Design the middle one of three nested shafts in a robot's forearm. It carries up to 59 N m both ways at up to 1,260 rpm.

Datum is its rear end. There it is pressed 26 mm deep into a wheel with a 28 mm bore, and driven by a 5 × 5 × 20 mm key. Its front end, 1,439 mm away, turns a hardened hub with an involute spline: module 1, 27 teeth, 20° pressure angle, 26 mm bore, 29.4 mm across the roots, engaged over the last 30 mm. The aluminium forearm grows 0.5 mm more than the shaft when warm, and the wrist must come off without a puller.

Outside it turns a tube with a 36 mm bore. Inside it turns a 16 mm shaft, which carries an 18.7 mm steady bush halfway along and weighs on this one. 800 a year.

Another shaft has to run inside, so this is a tube: 42CrMo4, 29 mm outside and 19 mm inside. It clears the outer tube by 3.5 mm and gives the steady bush 0.3 mm. The 29 mm is also the tip diameter of the spline, so the teeth are hobbed straight into the stock.

The weakest plain section is the neck behind the spline, 24.3 mm in diameter, where the hob runs out: 33 MPa in torsion at 59 N m. Stiffness matters more. At peak the shaft twists about 1°. With the inner shaft's weight I put its first whirling speed near 1,800 rpm, above the 1,260 it runs.

At the rear a seat of 28.02 mm is ground for the press, with a closed keyway. That leaves 1.5 mm of wall under the key, the thinnest place. At the front the teeth are cut 0.1 mm thin and slide in the hub, which takes up the growth and lets the wrist pull off. The flanks bear about 4 MPa. A 1.5 mm chamfer leads the spline in.

The model, in CadQuery:

```python
"""J5 drive shaft."""

import cadquery as cq
from math import acos, cos, pi, radians, sin, sqrt, tan

FOREARM = 1730
PRESS = 0.02
ELBOW_REAR = -113

# DIN 6885 A
KEY_W, KEY_H, KEY_LENGTH, KEY_SHAFT = 5, 5, 20, 3

# J5 shaft
D, WALL, END, SEAT = 29, 5, 28, 26
REAR, FRONT = 66, 112
MODULE, TEETH, SPLINED = 1, 27, 32
PLAY = 0.1
RUN_OUT, FILLET, LEAD = 14, 3, 1.5


def gap_flank(module, teeth, backlash, radii):
    """Points on one involute flank, 20 degrees, of a gap that lies on +x."""
    pitch = module * teeth / 2
    base = pitch * cos(radians(20))
    involute = lambda r: tan(acos(min(base / r, 1))) - acos(min(base / r, 1))
    half_gaps = [pi / 2 / teeth + backlash / 2 / pitch + involute(r) - involute(pitch) for r in radii]
    return [(r * cos(a), r * sin(a)) for r, a in zip(radii, half_gaps)]


def spur_teeth(module, teeth, low, high, backlash):
    """The involute gaps to cut into a blank; a tooth stands on +x."""
    pitch = module * teeth / 2
    root, top = pitch - 1.25 * module, pitch + 1.15 * module
    foot = max(pitch * cos(radians(20)), root)
    left = gap_flank(module, teeth, backlash, (root, foot, (foot + top) / 2 - module / 8, top))
    right = [(x, -y) for x, y in left]
    gap = (
        cq.Workplane("XY", origin=(0, 0, low))
        .moveTo(*left[0])
        .lineTo(*left[1])
        .threePointArc(left[2], left[3])
        .lineTo(*right[3])
        .threePointArc(right[2], right[1])
        .lineTo(*right[0])
        .close()
        .extrude(high - low)
        .val()
    )
    return cq.Workplane("XY").polarArray(0, 180 / teeth, 360, teeth).eachpoint(lambda loc: gap.moved(loc))


length = FOREARM + ELBOW_REAR - REAR - FRONT
r, seat, bore = D / 2, (END + PRESS) / 2, D / 2 - WALL

shaft = (
    cq.Workplane("XZ")
    .polyline([
        (bore, 0), (seat - 0.5, 0), (seat, 0.5), (seat, SEAT), (r, SEAT),
        (r, length - LEAD), (r - LEAD, length), (bore, length),
    ])
    .close()
    .revolve(360, (0, 0, 0), (0, 1, 0))
)

# The neck behind the spline, for the hob to run out in
root = MODULE * (TEETH / 2 - 1.25) - 0.1
high = length - SPLINED
low = high - RUN_OUT - 2 * FILLET
bulge = FILLET * (1 - sqrt(0.5))
neck = (
    cq.Workplane("XZ")
    .moveTo(root + FILLET, low)
    .lineTo(D, low)
    .lineTo(D, high)
    .lineTo(root + FILLET, high)
    .threePointArc((root + bulge, high - bulge), (root, high - FILLET))
    .lineTo(root, low + FILLET)
    .threePointArc((root + bulge, low + bulge), (root + FILLET, low))
    .close()
    .revolve(360, (0, 0, 0), (0, 1, 0))
)

# A closed keyway in the +x side of the shaft
keyseat = (
    cq.Workplane(cq.Plane(origin=(END / 2 - KEY_SHAFT, 0, SEAT / 2), xDir=(0, 0, 1), normal=(1, 0, 0)))
    .slot2D(KEY_LENGTH, KEY_W)
    .extrude(KEY_H)
)

result = (
    shaft
    .cut(neck)
    .cut(keyseat)
    .cut(spur_teeth(MODULE, TEETH, high - FILLET - 1, length, PLAY))
)
```
